A cylindrical electronics housing, 114 mm across and about 3 kg, lies in two half-round cradles on an underwater vehicle. Design the upper half that holds it down at each cradle.

- The cradle's flat ears end level with the housing's axis. Each has two M4 threads, 7 mm deep, 73 mm to the side of the axis and 5 mm either way along it.
- Screws are M4 x 14 on washers 9 mm across and 0.8 mm thick.
- A rubber liner, 1.5 mm thick and 18 mm wide, is glued inside and should be squeezed by 0.2 mm, whoever tightens the screws.
- Floats leave a way 28 mm long that reaches 85 mm to each side. Stay below 78 mm above the axis.
- A 3 g knock puts up to 70 N on a clamp: the rear one takes about three quarters of the housing's weight.
- Sea water; removed at every service. 80 are needed a year.

The liner's squeeze must not depend on the fitter, so the ears close on the cradle metal to metal. The bore's radius then sets it: 57 + 1.5 - 0.2 = 58.3 mm.

That calls for a stiff material that does not creep, so the clamp is aluminium 6061, anodised against the sea. It is a plain profile, milled from 20 mm plate in one setting and drilled from above. 20 mm covers the 18 mm liner and lifts out through the 28 mm way.

The ears are 7 mm thick. With the washer, a 14 mm screw then enters the cradle by 6.2 mm and does not bottom in its 7 mm thread. They reach 80 mm from the axis, and the 3.2 mm fillet at their root stays clear of the washers.

Straight facets replace a round back. The wall is about 6 mm at the ears and 9.7 mm on top, ample for 70 N.

The part in FreeCAD (millimetres):

```python
"""Hull clamp. Its ears close on the cradle's, metal to metal, when the liners have their squeeze.

The origin lies on the housing's axis, with y up and z along the axis. DECK_Z and HULL_Z are heights on the vehicle.
"""

import FreeCAD as App
import Part
from FreeCAD import Vector

SIDES = (-1, 1)
CLEAR = {2: 2.4, 2.5: 2.9, 3: 3.4, 4: 4.5, 5: 5.5, 8: 8.5, 10: 10.2}  # clearance holes
PANEL = 12
DECK_Z = 203
DECK_TOP = DECK_Z + PANEL
HULL = dict(od=114, bore=101, seat=102, length=298, throat=88, bolts=107, face=94, locks=(60, 120), pries=(90, 270))
HULL_Z = 222
CLAMP_W = 20
CLAMP_X = 64
CLAMP_H = 68
CLAMP_FLAT = 27
CLAMP_KNEE = 30
EAR_X = 80
EAR_SCREW = (73, 5)
CLAMP_BLEND = 3.2
EAR_H = HULL_Z - DECK_TOP
LINER_T = 1.5
LINER_SQUEEZE = 0.2


def bore(shape, places, d, depth):
    """Flat-bottomed holes, down from the given places."""
    return shape.cut([Part.makeCylinder(d / 2, depth, at, Vector(0, -1, 0)) for at in places])


EAR_HOLES = [Vector(s * EAR_SCREW[0], EAR_H, e * EAR_SCREW[1]) for s in SIDES for e in SIDES]


def clamp_block(ear):
    half = [(ear, 0), (ear, EAR_H), (CLAMP_X, EAR_H), (CLAMP_X, CLAMP_KNEE), (CLAMP_FLAT, CLAMP_H)]
    outline = half + [(-x, y) for x, y in reversed(half)]
    points = [Vector(x, y, -CLAMP_W / 2) for x, y in outline]
    block = Part.Face(Part.makePolygon(points + points[:1])).extrude(Vector(0, 0, CLAMP_W))
    # the edges along z, other than the ears' outer ones
    corners = [
        e for e in block.Edges
        if abs(e.CenterOfMass.z) < 1e-6 and abs(e.CenterOfMass.x) < ear - 1e-6
    ]
    block = block.makeFillet(CLAMP_BLEND, corners)
    seat = Part.makeCylinder(HULL["od"] / 2 + LINER_T - LINER_SQUEEZE, CLAMP_W, Vector(0, 0, -CLAMP_W / 2))
    return block.cut(seat)


clamp = bore(clamp_block(EAR_X), EAR_HOLES, CLEAR[4], EAR_H)

result = clamp
Part.show(result)
```
